A toy's left hand is made of two halves that meet on a flat seam, and this is the back one; it has to look like an armoured space glove and survive an 850 mm drop. Sizes are from the end of the cuff, in which the hand's first 3.7 mm lie, toward the fingertips: the palm half has four fingers up to 31.5 mm long and a thumb, with 1.88 mm pins, 2 mm high, at 22 mm (3.5 mm to the thumb side), 20 mm (9.1 mm to the other side) and 15.2 mm (18.8 mm to the thumb side), and holds a lens at 7.5 mm whose flange ends 3 mm below the seam and must not be pushed in. The cuff has a 23.3 mm neck and, 1.9 to 3.7 mm inside its end, a groove 26.1 mm across with a flat key 11.95 mm from the axis, turned 23 degrees from the back of the hand toward the thumb; two leads enter at the wrist, and 100,000 are needed a year.

The hand is held at the wrist by a half flange, 25.7 mm across, that lies in the cuff's groove. A flat on it, 11.85 mm from the axis, faces the key and sets the hand's 23 degree twist.

I mould the half in black ABS, which bonds to the palm half with solvent, so no screw shows. Three 2 mm holes take the pins and keep the seam in line while it sets. The palm is hollow with a 1.6 mm wall, for the light and its leads. Two posts reach down to 0.05 mm above the lens flange and back it up if a child presses on the lens.

Each finger is half of a 6.8 mm round bar with three raised pads, and the thumb has two. Fingers and thumb draw straight off the seam. The thumb's pads stand askew on its round bar, so they are 5.2 mm wide and the fingers' 5.8 mm: at 5.8 mm their feet, 1.2 mm above the seam, would overhang the bar by up to 0.3 mm and catch in the mould. Beyond the palm the fingers are solid, up to about 5 mm deep. That makes them strong in a fall, but costs cooling time and may leave slight sink marks.

The model, in FreeCAD:

```python
"""Left glove back, the mirror image of the right one that the functions build.
In the result x = 0 is the cuff's end and the fingers point to -x; y runs toward the thumb, and z = 0 is the seam, with the back of the hand up."""

import FreeCAD as App
import Part
from FreeCAD import Vector
from math import radians, sqrt, tan

X, Z = Vector(1, 0, 0), Vector(0, 0, 1)
WRIST_R = 11.5
GLOVE_TWIST = 23
PALM = [(-3, 11.5, 11.5), (0.5, 11.6, 11.3), (5, 12.6, 9), (11, 12.8, 6.3), (17, 11.5, 3.6)]  # x, half width, half thickness
FINGERS, FINGER_R, THUMB = ((9.8, 28.5), (3.5, 31.5), (-2.8, 29.8), (-9.1, 25.5)), 3.4, ((4.5, 10), (10, 16.8), (15.2, 18.8))  # fingers: y, tip
HAND_LENS_X, HAND_LENS_Z = 7.5, -4


def peg(at, d, length, draft=1.0):
    """A round post or core pin: d across at its start, narrowing by the draft."""
    if not draft:
        return Part.makeCylinder(d / 2, length, Vector(*at), Z)
    return Part.makeCone(d / 2, d / 2 - length * tan(radians(draft)), length, Vector(*at), Z)


def rounded(w, h, r, z):
    x, y, k = w / 2, h / 2, r * (1 - sqrt(0.5))
    spots = [
        (r - x, -y), (x - r, -y), (x - k, k - y),
        (x, r - y), (x, y - r), (x - k, y - k),
        (x - r, y), (r - x, y), (k - x, y - k),
        (-x, y - r), (-x, r - y), (k - x, k - y),
        (r - x, -y),
    ]
    spots = [Vector(px, py, z) for px, py in spots]
    edges = []
    for i in (0, 3, 6, 9):
        edges.append(Part.LineSegment(spots[i], spots[i + 1]).toShape())
        edges.append(Part.Arc(spots[i + 1], spots[i + 2], spots[i + 3]).toShape())
    return Part.Wire(edges)


def oval(x, a, b):
    """An ellipse square to x, with half axes a and b along y and z."""
    return Part.Wire([Part.Ellipse(Vector(x, a, 0), Vector(x, 0, b), Vector(x, 0, 0)).toShape()])


def capsule(a, b, r):
    """A round bar from a to b with ball ends, for a and b at one height."""
    a, b, k = Vector(*a), Vector(*b), r * sqrt(0.5)
    n = (b - a).Length
    axis = (b - a).normalize()
    seam = Z.cross(axis)

    def spot(along, out):
        return a + axis * along + seam * out

    profile = Part.Wire([
        Part.Arc(spot(-r, 0), spot(-k, k), spot(0, r)).toShape(),
        Part.LineSegment(spot(0, r), spot(n, r)).toShape(),
        Part.Arc(spot(n, r), spot(n + k, k), spot(n + r, 0)).toShape(),
        Part.LineSegment(spot(n + r, 0), spot(-r, 0)).toShape(),
    ])
    return Part.Face(profile).revolve(a, axis, 360)


def palm_body(depth):
    rows = PALM if not depth else [(PALM[0][0] - 2, *PALM[0][1:]), *PALM[1:-1], (PALM[-1][0] - 2.5, 11.6, 4.3)]
    return Part.makeLoft([oval(x, a - depth, b - depth) for x, a, b in rows], True, False, False, 8)


GLOVE_PEGS = ((22, FINGERS[1][0]), (20, FINGERS[3][0]), THUMB[2])


def armour(length, top, width=5.8):
    lean = (top - 1.2) * tan(radians(6))
    pad = Part.makeLoft([rounded(length, width, 1.4, 1.2), rounded(length - 2 * lean, width - 2 * lean, 1.4 - lean, top)], True, True)
    return pad.makeFillet(0.6, [e for e in pad.Edges if e.CenterOfMass.z > top - 0.01])


def make_right_glove_back():
    flange = WRIST_R + 1.35
    profile = Part.makePolygon([
        Vector(-3.68, 0, 0),
        Vector(-3.5, 0, -flange),
        Vector(-2.1, 0, -flange),
        Vector(-1.92, 0, 0),
        Vector(-3.68, 0, 0),
    ])
    half = palm_body(0).fuse(Part.Face(profile).revolve(Vector(0, 0, 0), X, 360))
    half = half.fuse([capsule((9, y, 0), (tip - FINGER_R, y, 0), FINGER_R - 0.05 * (k % 2)) for k, (y, tip) in enumerate(FINGERS)])
    half = half.fuse([capsule((*a, 0), (*b, 0), FINGER_R + more) for a, b, more in zip(THUMB, THUMB[1:], (0.7, 0.3))])
    half = half.common(Part.makeBox(100, 100, 50, Vector(-50, -50, 0)))

    for y, tip in FINGERS:  # three armour pads on each finger, two on the thumb, narrower so that their feet stay within its bar
        step, high = (tip - 10.6) / 3, 7 - abs(y) * 0.16
        tops = (high, (high + 3.9) / 2 - 0.3, 3.9)
        half = half.fuse([armour(step - 0.3, top).translated(Vector(9.2 + (k + 0.5) * step, y, 0)) for k, top in enumerate(tops)])
    half = half.fuse([
        armour(4.4, top, 5.2).rotated(Vector(0, 0, 0), Z, angle).translated(Vector(x, y, 0))
        for (x, y), angle, top in (((9.8, 14.6), 45, 4.9), ((14.4, 17.9), 35, 4.2))
    ])
    flat = Part.makeBox(20, 20, 10, Vector(-10, -10, WRIST_R + 0.35))
    half = half.cut(flat.rotated(Vector(0, 0, 0), X, -GLOVE_TWIST))
    half = half.cut(palm_body(1.6))

    # Seat of the palm light, and pegs
    half = half.fuse([peg((HAND_LENS_X, s * 4.1, HAND_LENS_Z + 1.05), 2, 14, -0.6).common(palm_body(0.8)) for s in (-1, 1)])
    for x, y in GLOVE_PEGS:
        half = half.cut(peg((x, y, 0), 2, 2.4, 0))
        half = half.cut(peg((x, y, 0), 2.5, 0.5, 30))
    return half.removeSplitter()


result = make_right_glove_back().mirror(Vector(0, 0, 0), X)
Part.show(result)
```
